The output of a steering servo: it takes the last gear mesh and turns the horn. Datum: the case's underside on the output axis, mm.

- Pinion: 9 teeth, module 0.4, 20 degrees, shift +0.35, centre distance 10.2, z 16.1 to 21.6. Reduction 4.67.
- Above its teeth the pinion carries a wheel 13.56 across, z 21.6 to 23.1.
- Lower bearing 6 × 13 × 3.5, on a fixed post, z 16.3 to 19.8; its outer ring turns.
- Upper bearing 6 × 10 × 2.5, z 23.35 to 25.85, outer ring in the cover. A shaft seal follows, then a 6.2 hole up to z 27.
- Sensor shaft from below, 3 across, springy flats 2.2 apart, top at z 22.5: no lost motion.
- Horn: 25-tooth spline, 5.9 across, M3 screw, socket 4 deep.

Stall 1.62 N m; link 81 N at z 31. Wet outside. 3,000 a year.

Wheel, shaft and spline are one piece, so no joint between them has to carry 1.62 N m. The shaft stands in the wet, hence stainless 420, turned, hobbed on the wheel, rolled on the spline and milled in the sensor's slot, then hardened to 53 HRC, ground on the bearing seats and passivated. A 20 mm hob would run out 2.6 mm below the spline, through the seal's track and into the upper bearing's seat; rolls stop where the spline does, and do their work before the M3 hole is drilled. The slot is blind, so a 1.5 mm end mill cuts it, not a broach.

- The wheel has 42 teeth with a −0.35 shift, to suit the pinion and the centre distance. A 0.02 mm backlash is cut into it.
- The lower bearing goes inside the wheel. Its 13 mm seat leaves 1.26 mm of rim under the teeth.
- The neck is 6.5 mm: a 0.25 mm shoulder for the upper bearing's inner ring, and 0.17 mm clear of the neighbouring wheel.
- The sensor's slot is 2.12 mm wide against flats of 2.2 mm, so the prongs stay sprung. A 0.4 mm lead-in guides them.
- The spline ends at z 31.3, which keeps a 4 mm socket 0.3 mm above the cover. Between the M3 drilling and the slot, 1.15 mm stays solid.

The model, in CadQuery:

```python
"""Output gear. Wheel, shaft and spline in one piece; heights are the servo's."""

from math import acos, cos, degrees, pi, radians, sin, tan
import cadquery as cq


class Gear:
    def __init__(self, module, teeth, shift, backlash=0, pressure_angle=20):
        self.module, self.teeth, self.shift = module, teeth, shift
        self.backlash, self.pressure_angle = backlash, pressure_angle


EDGE = 0.15  # broken edges
BACKLASH = 0.02  # all of it is cut into the wheels
OUTPUT_WHEEL = Gear(0.4, 42, -0.35, BACKLASH)
SPLINE_TEETH, SPLINE_D, SPLINE_DEPTH = 25, 5.9, 0.3  # 90 degree serrations
SPLINE_BOTTOM, SPLINE_TOP, SPLINE_LENGTH, SPLINE_CHAMFER = 26.75, 31.3, 4.45, 0.35
HORN_THREAD, HORN_THREAD_DEPTH, HORN_DRILL, HORN_DRILL_DEPTH = 3, 5.5, 2.5, 6.5  # depths
OUTPUT_WHEEL_BOTTOM, OUTPUT_WHEEL_TOP, TOOTH_CHAMFER, NECK_D, NECK_R = 16.1, 21.2, 0.2, 6.5, 0.5
UPPER_BEARING_BORE = 6  # MR106, open
LOWER_BEARING_D, LOWER_BEARING_WIDTH = 13, 3.5  # 618/6, open
JOURNAL_D, BEARING_SEAT_D = UPPER_BEARING_BORE - 0.002, LOWER_BEARING_D  # h5 and JS6: push fits that leave the thin rings their clearance
UPPER_BEARING_Z = 23.35
LOWER_BEARING_Z = 16.3
BEARING_RELIEF_D, BEARING_RELIEF = 11.6, 0.3
POT_FLATS = 2.2
POT_KEY_GRIP = 0.08  # each prong presses with 1 N: no turn is lost, and the gear goes on and off with 3 N
KEY_SLOT_LENGTH, KEY_SLOT_R, KEY_SLOT_DEPTH, KEY_LEAD_IN = 3.8, 0.8, 2.8, 0.4  # the slot for it in the output gear
DRILL_POINT = 0.3  # height of a 118 degree point, in diameters


def polar(radius, angle):
    return radius * cos(radians(angle)), radius * sin(radians(angle))


def tip_d(gear):
    return gear.module * (gear.teeth + 2 + 2 * gear.shift)


LOWER_BEARING_TOP = LOWER_BEARING_Z + LOWER_BEARING_WIDTH
POT_KEY_BOTTOM = LOWER_BEARING_TOP + BEARING_RELIEF


def half_tooth(gear, radius):
    """Half the angle that an involute tooth takes up at that radius, in degrees."""
    pressure, pitch_r = radians(gear.pressure_angle), gear.module * gear.teeth / 2
    thickness = gear.module * (pi / 2 + 2 * gear.shift * tan(pressure)) - gear.backlash
    roll = acos(min(1, pitch_r * cos(pressure) / radius))
    return degrees(thickness / (2 * pitch_r) + tan(pressure) - pressure - tan(roll) + roll)


def gear_outline(gear, z):
    """Involute teeth with round roots; the first tooth lies on +x."""
    tip, pitch = tip_d(gear) / 2, 360 / gear.teeth
    root = tip - 2.25 * gear.module
    base = gear.module * gear.teeth / 2 * cos(radians(gear.pressure_angle))
    foot = max(base, root + 0.2 * gear.module)
    flank = [(r, half_tooth(gear, r)) for r in (foot + (tip - foot) * k / 4 for k in range(5))]
    outline = cq.Workplane("XY", origin=(0, 0, z))
    for middle in (k * pitch for k in range(gear.teeth)):
        rising = [polar(r, middle - half) for r, half in flank]
        falling = [polar(r, middle + half) for r, half in reversed(flank)]
        outline = (
            outline.spline(rising)
            .threePointArc(polar(tip, middle), falling[0])
            .spline(falling)
            .threePointArc(polar(root, middle + pitch / 2), polar(foot, middle + pitch - flank[0][1]))
        )
    return outline.close()


def turned(points):
    """The solid that a profile of (radius, z) points sweeps around the z axis."""
    return cq.Workplane("XZ").polyline(points).close().revolve(360, (0, 0, 0), (0, 1, 0))


wheel_r, spline_r = tip_d(OUTPUT_WHEEL) / 2, SPLINE_D / 2
output = gear_outline(OUTPUT_WHEEL, OUTPUT_WHEEL_BOTTOM).extrude(OUTPUT_WHEEL_TOP - OUTPUT_WHEEL_BOTTOM)
for d, top in ((NECK_D, UPPER_BEARING_Z), (JOURNAL_D, SPLINE_BOTTOM), (SPLINE_D, SPLINE_TOP)):
    output = output.union(
        cq.Workplane("XY", origin=(0, 0, OUTPUT_WHEEL_TOP)).circle(d / 2).extrude(top - OUTPUT_WHEEL_TOP)
    )
output = output.edges(cq.selectors.NearestToPointSelector((0, 0, OUTPUT_WHEEL_TOP))).fillet(NECK_R)
output = output.cut(
    cq.Workplane("XY", origin=(0, 0, SPLINE_TOP - SPLINE_LENGTH))
    .polarArray(spline_r, 0, 360, SPLINE_TEETH)
    .polygon(4, 2 * SPLINE_DEPTH)
    .extrude(SPLINE_LENGTH)
)

# Chamfers on the spline's end and on both ends of the teeth
for r, z, size in (
    (spline_r, SPLINE_TOP, SPLINE_CHAMFER),
    (wheel_r, OUTPUT_WHEEL_TOP, TOOTH_CHAMFER),
    (wheel_r, OUTPUT_WHEEL_BOTTOM, TOOTH_CHAMFER),
):
    output = output.cut(
        turned([(r - size, z), (r + size, z - 2 * size), (r + 3 * size, z), (r + size, z + 2 * size)])
    )

# Drilled and tapped hole for the horn's screw
drill_end = SPLINE_TOP - HORN_DRILL_DEPTH
output = output.cut(
    turned(
        [
            (0, SPLINE_TOP),
            (HORN_THREAD / 2 + EDGE, SPLINE_TOP),
            (HORN_THREAD / 2, SPLINE_TOP - EDGE),
            (HORN_THREAD / 2, SPLINE_TOP - HORN_THREAD_DEPTH),
            (HORN_DRILL / 2, SPLINE_TOP - HORN_THREAD_DEPTH),
            (HORN_DRILL / 2, drill_end),
            (0, drill_end - DRILL_POINT * HORN_DRILL),
        ]
    )
)

# Seat of the lower bearing, and the slot for the potentiometer's shaft
output = output.cut(
    turned(
        [
            (0, OUTPUT_WHEEL_BOTTOM),
            (BEARING_SEAT_D / 2 + 2 * EDGE, OUTPUT_WHEEL_BOTTOM),
            (BEARING_SEAT_D / 2, OUTPUT_WHEEL_BOTTOM + 2 * EDGE),
            (BEARING_SEAT_D / 2, LOWER_BEARING_TOP),
            (BEARING_RELIEF_D / 2, LOWER_BEARING_TOP),
            (BEARING_RELIEF_D / 2, POT_KEY_BOTTOM),
            (0, POT_KEY_BOTTOM),
        ]
    )
)
output = output.cut(
    cq.Workplane("XY", origin=(0, 0, POT_KEY_BOTTOM))
    .rect(KEY_SLOT_LENGTH, POT_FLATS - POT_KEY_GRIP)
    .extrude(KEY_SLOT_DEPTH)
    .edges("|Z")
    .fillet(KEY_SLOT_R)
)
slot_mouth = cq.selectors.BoxSelector(
    (-KEY_SLOT_LENGTH, -KEY_SLOT_LENGTH, POT_KEY_BOTTOM - 0.1),
    (KEY_SLOT_LENGTH, KEY_SLOT_LENGTH, POT_KEY_BOTTOM + 0.1),
    boundingbox=True,
)
output = output.edges(slot_mouth).chamfer(KEY_LEAD_IN)

result = output
```
